This gear turns the front wheel of a cleaning robot, 93° each way. Angles are from straight ahead, about the steering axis.

Requirements:
- Mesh with an 18-tooth pinion, module 2.5, 20°, at 122.5 mm centres; ratio 4.4; up to 150 N m on the gear.
- Sit on a 2 mm disc on the wheel fork, round a 45 mm collar. A 6 mm weld runs round the collar's foot.
- Four M8 screws into the fork, on an 80 mm circle, at 45°.
- Carry a 16 mm press-fit stop pin at radius 75, straight behind; worst blow 590 N m.
- Two sensors look down at radius 72, 25° to each side. Each must see steel through the range and begin to lose it at its own end, 93°.
- At most 16 mm high.
- Grease and damp; 300 a year.

The centre distance gives 80 teeth. At 150 N m the tooth force is 150/0.1 = 1.5 kN, which on a 14 mm face bends the teeth with roughly 1500/(14 × 2.5 × 0.43) = 100 MPa. C45 bears that without hardening. The blank is turned from a slice of bar, drilled, reamed, hobbed and blackened. Hobbing needs only a standard cutter.

The bore is 45.1 mm and opens in a 6 mm chamfer at the bottom, or the gear would ride on the weld.

The stop pin takes 590/0.075 = 7.9 kN. Its reamed hole leaves 13.9 mm of steel to the tooth roots, and a 0.5 mm countersink leads the pin in.

For the sensors I drill two 14 mm holes at radius 72, about 123.6° to each side. At 93° of steering, a hole's edge lies under its sensor's centre, so no separate flags are needed.

CAD program (build123d, mm):

```python
"""Steering gear."""

import math
from build123d import *

Z = Vector(0, 0, 1)
sin, cos, tan = (lambda a, f=f: f(math.radians(a)) for f in (math.sin, math.cos, math.tan))
asin = lambda ratio: math.degrees(math.asin(ratio))


def ring(centre, diameter, count, start=0):
    return [centre * Rot(0, 0, start + 360 * k / count) * Pos(diameter / 2, 0, 0) for k in range(count)]


def normal(place):
    return Plane(place).z_dir


STEER_RANGE = 93
STEER = Pos(0, -410, 0)
FORK = STEER * Pos(0, 0, 266)
MODULE = 2.5
GEAR_TEETH = 80
GEAR_T = 14
BACKLASH = 0.2
SHIELD_T = 2
GEAR = FORK * Pos(0, 0, SHIELD_T)
GEAR_SCREWS = ring(GEAR * Pos(0, 0, GEAR_T), 80, 4, 45)
STOP_R, SWITCH_R, FLAG_D = 75, 72, 14
STOP_SHANK_D = 16
STOP_CHAMFER = 0.5
GEAR_STOP = GEAR * Pos(0, STOP_R, GEAR_T)
DOWN = (Align.CENTER, Align.CENTER, Align.MAX)
CUT = Mode.SUBTRACT
HERE = Location()


def outline(*corners):
    """A polygon; a corner's third number is its radius."""
    with BuildSketch() as sketch:
        Polygon(*(corner[:2] for corner in corners), align=None)
        for x, y, *radius in corners:
            if radius and radius[0]:
                fillet(sketch.vertices().sort_by_distance((x, y, 0))[0], radius[0])
    return sketch.sketch


def prism(sketch, z0, z1, frame=HERE, mode=Mode.ADD):
    """Extrudes a sketch from z0 to z1 of a frame."""
    add(frame * extrude(Pos(0, 0, z0) * sketch, z1 - z0, dir=Z, mode=Mode.PRIVATE), mode=mode)


def turned(*corners, frame=HERE, mode=Mode.ADD):
    """Revolves a profile of (radius, z) about z."""
    revolve(frame * Plane.XZ.location * outline(*corners), Axis(frame.position, normal(frame)), mode=mode)


def holes(places, diameter, frame=HERE, depth=30, above=3):
    """Holes along the z axes of places, in a piece that stands at frame."""
    with Locations(*(frame.inverse() * place * Pos(0, 0, above) for place in places)):
        Cylinder(diameter / 2, depth + above, align=DOWN, mode=CUT)


def gear_outline(teeth):
    """Involute teeth of 20 degrees; one points along +x."""
    pitch = MODULE * teeth / 2
    base, root, tip = pitch * cos(20), pitch - 1.25 * MODULE, pitch + MODULE
    involute = lambda r: math.degrees(math.sqrt(max(r * r / base ** 2 - 1, 0)) - math.acos(min(base / r, 1)))
    half = lambda r: math.degrees((math.pi * MODULE / 2 - BACKLASH) / 2 / pitch) + involute(pitch) - involute(r)
    spot = lambda r, angle: Vector(r * cos(angle), r * sin(angle))
    low, edges = max(root, base), []
    for k in range(teeth):
        mid, following = 360 * k / teeth, 360 * (k + 1) / teeth
        for side in (-1, 1):
            edges.append(Edge.make_three_point_arc(*(spot(r, mid + side * half(r)) for r in (low, (low + tip) / 2, tip))))
            if root < base:
                edges.append(Edge.make_line(*(spot(r, mid + side * half(low)) for r in (root, low))))
        edges.append(Edge.make_three_point_arc(*(spot(tip, mid + side * half(tip)) for side in (-1, 0, 1))))
        edges.append(Edge.make_three_point_arc(*(spot(root, angle) for angle in (mid + half(low), (mid + following) / 2, following - half(low)))))
    return Face(Wire(edges))


GEAR_FLAGS = [GEAR * Rot(0, 0, side * (25 + STEER_RANGE + asin(FLAG_D / 2 / SWITCH_R))) * Pos(0, -SWITCH_R, GEAR_T) for side in (1, -1)]
GEAR_BORE = [(22.55, GEAR_T), (22.55, 6), (28.55, 0)]  # its chamfer clears the weld round the collar's foot

with BuildPart() as gear:
    prism(gear_outline(GEAR_TEETH), 0, GEAR_T)
    turned((0, 0), (0, GEAR_T), *GEAR_BORE, mode=CUT)
    holes(GEAR_SCREWS, 9, GEAR)
    with Locations(GEAR.inverse() * GEAR_STOP):
        CounterSinkHole(STOP_SHANK_D / 2, STOP_SHANK_D / 2 + STOP_CHAMFER, counter_sink_angle=90)
    holes(GEAR_FLAGS, FLAG_D, GEAR)

result = gear.part
```
